- This part couples a servo's output gear to the shaft of the potentiometer that reads its angle. Any lost motion here shows up as error at the output.
- Gear side: a blind pocket with round ends, 7.0 x 4.0 mm and 3.2 mm deep, with a 0.5 mm fillet round its floor.
- Potentiometer side, measured from the pocket's floor: a 3 mm shaft ends 0.3 mm short of it. Its two flats are 1.7 mm apart and run from 0.3 to 3.3 mm.
- The shaft enters blind when the gear is lowered onto it.
- The load is only the wiper's friction, over 105 degrees each way.
- Greased surroundings; 30,000 a year.

A plain slot would need clearance to go on blind, and that clearance would be lost motion. So the driver is sprung onto the flats. Acetal is springy and slides well, and a moulding this small needs no further work.

The outline is the pocket's plus 0.06 mm, so the round ends press into the gear. Between them stand two jaws, 0.8 mm thick and 4.4 mm long. They are cut free of the pocket's walls, so they can give without loosening the press fit. The gap between them is 1.62 mm, which pinches the 1.7 mm flats by 0.08 mm.

A 0.3 mm chamfer round the slot leads the shaft in. A 0.5 mm chamfer on the upper edge clears the fillet in the pocket. The height of 2.9 mm stays below the pocket's mouth and still covers 2.6 mm of the flats.

The model, in OpenSCAD:

```openscad
/*
Potentiometer driver. Its round ends are pressed into the output gear; the jaws between them stand free.

The shaft enters at z = 0; the top, at z = 2.9, lies on the pocket's floor.
*/

$fn = 96;

EDGE_R = 0.5;
LEAD_IN = 0.3;  // chamfer round the slot, where the shaft enters
POCKET_SIZE = [7, 4];
DRIVER_H = 2.9;
DRIVER_GRIP = 0.06;
DRIVER_SLOT_L = 5.2;
JAW_T = 0.8;
JAW_L = 4.4;
JAW_PINCH = 0.08;
POT_FLATS = 1.7;

gap = POT_FLATS - JAW_PINCH;
eps = 0.01;

// Round-ended bar; its outline grows by grow1 at the bottom and grow2 at the top.
module slot(length, width, h, grow1 = 0, grow2 = 0) {
    hull()
        for (side = [-1, 1])
            translate([side * (length - width) / 2, 0, 0])
                cylinder(h = h, r1 = width / 2 + grow1, r2 = width / 2 + grow2);
}

module body() {
    length = POCKET_SIZE[0] + DRIVER_GRIP;
    width = POCKET_SIZE[1] + DRIVER_GRIP;
    hull() {
        slot(length, width, DRIVER_H - EDGE_R);
        translate([0, 0, DRIVER_H - EDGE_R])
            slot(length, width, EDGE_R, grow2 = -EDGE_R);
    }
}

module driver() {
    difference() {
        body();

        for (side = [-1, 1])
            translate([0, side * (gap + 2 * JAW_T + POCKET_SIZE[1]) / 2, DRIVER_H / 2])
                cube([JAW_L, POCKET_SIZE[1], DRIVER_H + 2 * eps], center = true);

        translate([0, 0, -eps])
            slot(DRIVER_SLOT_L, gap, DRIVER_H + 2 * eps);

        translate([0, 0, -eps])
            slot(DRIVER_SLOT_L, gap, LEAD_IN + eps, grow1 = LEAD_IN + eps);
    }
}

driver();
```
